Needed: the piece that ties a lifting handle to the thigh frame of a walking-trainer leg. The handle hangs on two shackles, one at each side of the thigh's front.

Measure from the lower screw hole on the frame's rear face: x sideways, y backward toward the thigh, z up.

- Frame: 4 mm thick tab, about 45 mm wide, top edge at z = 18, flat from x = −14 to 12. M4 threads at z = 0 and 12 on the centre line.
- Shackles: 5 mm pins along y at x = ±68, z = 28. Each shackle is 21 mm wide inside, centred on y = 19.5, with 8.5 mm free from the pin's centre to the handle's webbing; loose spacers may fill the gap.
- Load: 300 N up on the handle, which puts up to 240 N on one pin.
- Handled daily by therapists, wiped with disinfectant.
- Quantity: 23 a year.

The pins lie 18 mm behind the plane in which a 3 mm plate on the frame would sit. One strip with two bends on each side reaches both planes, with no weld. It is cut from 3 mm stainless steel 304, bent on the brake and painted.

The strip stands on edge, so the lift bends it the stiff way. It is 24 mm high in the middle, where load is greatest, and tapers to about 12 mm before each ear.

With 240 N taken as straight up, the section through the two screw holes sees 240 × 68 / 203 = 80 MPa in bending. The 18 mm offset twists it with 4,320 / 66 = 65 MPa in shear. Together that is about 140 MPa, some two thirds of the steel's yield.

Each ear leaves 6.5 mm from the pin's centre to its top and outer edges. The pin holes are 5.3 mm, so the shackles swing freely.

The model, in CadQuery:

```python
"""Handle yoke. Holds the handle's shackles. The brief's datum lies at (0, -84.5, 226) here; the axes point the same way."""

import math
import cadquery as cq

CLEAR = {2: 2.4, 3: 3.4, 4: 4.5, 5: 5.5, 6: 6.6}  # ISO 273 clearance holes
YOKE_PATH, YOKE_T = [(-76, -65), (-48, -65, 4.5), (-16, -83, 4.5), (16, -83, 4.5), (48, -65, 4.5), (76, -65)], 3
YOKE_Z = (220, 244)
YOKE_SCREWS = [226, 238]
YOKE_LOOP = (68, 254)
SHACKLE_PIN = 5


def trace(corners, closed):
    """Lines and arcs through corners (u, v) or (u, v, radius): a list of (start, heading, length, turn in radians)."""
    spots, count, bends = [complex(*c[:2]) for c in corners], len(corners), []
    for k, corner in enumerate(corners):
        before, after = spots[k] - spots[k - 1], spots[(k + 1) % count] - spots[k]
        end = not closed and k in (0, count - 1)
        turn = 0 if end else math.atan2((after / before).imag, (after / before).real)
        radius = corner[2] if len(corner) > 2 and abs(turn) > 0.002 else 0
        bends.append((radius, turn, radius * abs(math.tan(turn / 2))))
    steps = []
    for k in range(count if closed else count - 1):
        way = spots[(k + 1) % count] - spots[k]
        radius, turn, cut = bends[(k + 1) % count]
        straight, way = abs(way) - bends[k][2] - cut, way / abs(way)
        assert straight > -1e-6, f"the radii at {corners[k]} and the next corner overlap by {-straight:.2f}"
        if straight > 1e-6:
            steps.append((spots[k] + way * bends[k][2], way, straight, 0))
        if cut > 1e-9:
            steps.append((spots[(k + 1) % count] - way * cut, way, radius * abs(turn), turn))
    return steps


def on_step(step, s, right=0):
    """The point s along one step of a trace, and so far to its right."""
    start, way, length, turn = step
    swing = complex(math.cos(turn * s / length), math.sin(turn * s / length))
    spot = start + (way * (swing - 1) / 1j * length / turn if turn else way * s) - 1j * way * swing * right
    return spot.real, spot.imag


def on_trace(steps, s, right=0):
    for step in steps[:-1]:
        if s <= step[2]:
            return on_step(step, s, right)
        s -= step[2]
    return on_step(steps[-1], s, right)


def length_of(path):
    return sum(step[2] for step in trace(path, False))


def band(path, inner, outer, low, high):
    """The wall between two lines beside a path, from low to high; outer lies to its right."""
    steps = trace(path, False)
    plan = cq.Workplane("XY", origin=(0, 0, low)).moveTo(*on_step(steps[0], 0, inner))
    for side, way, run in ((inner, 1, steps), (outer, 0, steps[::-1])):
        if side == outer:
            plan = plan.lineTo(*on_step(steps[-1], steps[-1][2], outer))
        for step in run:
            end = on_step(step, step[2] * way, side)
            if step[3]:
                plan = plan.threePointArc(on_step(step, step[2] / 2, side), end)
            else:
                plan = plan.lineTo(*end)
    return plan.close().extrude(high - low)


def wrap(path, inner, outer, outline):
    """A wall that stands along a path, cut square to its faces to an outline of corners (s along the path, z, radius)."""
    steps, sides = trace(path, False), []
    for step in trace(outline, True):
        count = 3 + round(step[2] / 3)
        flat = [on_step(step, step[2] * k / count) for k in range(count + 1)]
        rails = [
            cq.Edge.makeSpline(
                [cq.Vector(*on_trace(steps, s, t), z) for s, z in flat],
                parameters=[float(k) for k in range(count + 1)],
            )
            for t in (inner - 1, outer + 1)
        ]
        sides.append(cq.Face.makeRuledSurface(*rails))
    knife = cq.Shell.makeShell(sides)
    low, high = min(c[1] for c in outline) - 5, max(c[1] for c in outline) + 5
    parts = band(path, inner, outer, low, high).val().split(knife).Solids()
    return cq.Workplane(obj=min(parts, key=lambda part: part.BoundingBox().zlen))


def posts(y, spots, d, depth):
    """A cylinder at each spot (x, z), from y towards -y."""
    return cq.Workplane("XZ", origin=(0, y, 0)).pushPoints(spots).circle(d / 2).extrude(depth)


YOKE_LOOPS = [(way * YOKE_LOOP[0], YOKE_LOOP[1]) for way in (-1, 1)]

total, z, (bottom, top) = length_of(YOKE_PATH), YOKE_LOOP[1], YOKE_Z
left = [(23, top, 6), (17, z + 6.5, 5), (1.5, z + 6.5, 6.5), (1.5, z - 7, 5), (22, bottom + 12, 6), (66, bottom, 6)]
yoke = (
    wrap(YOKE_PATH, -YOKE_T / 2, YOKE_T / 2, left + [(total - s, v, r) for s, v, r in left[::-1]])
    .cut(posts(YOKE_PATH[2][1] + YOKE_T / 2, [(0, v) for v in YOKE_SCREWS], CLEAR[4], YOKE_T))
    .cut(posts(YOKE_PATH[0][1] + YOKE_T / 2, YOKE_LOOPS, SHACKLE_PIN + 0.3, YOKE_T))
)

result = yoke
```
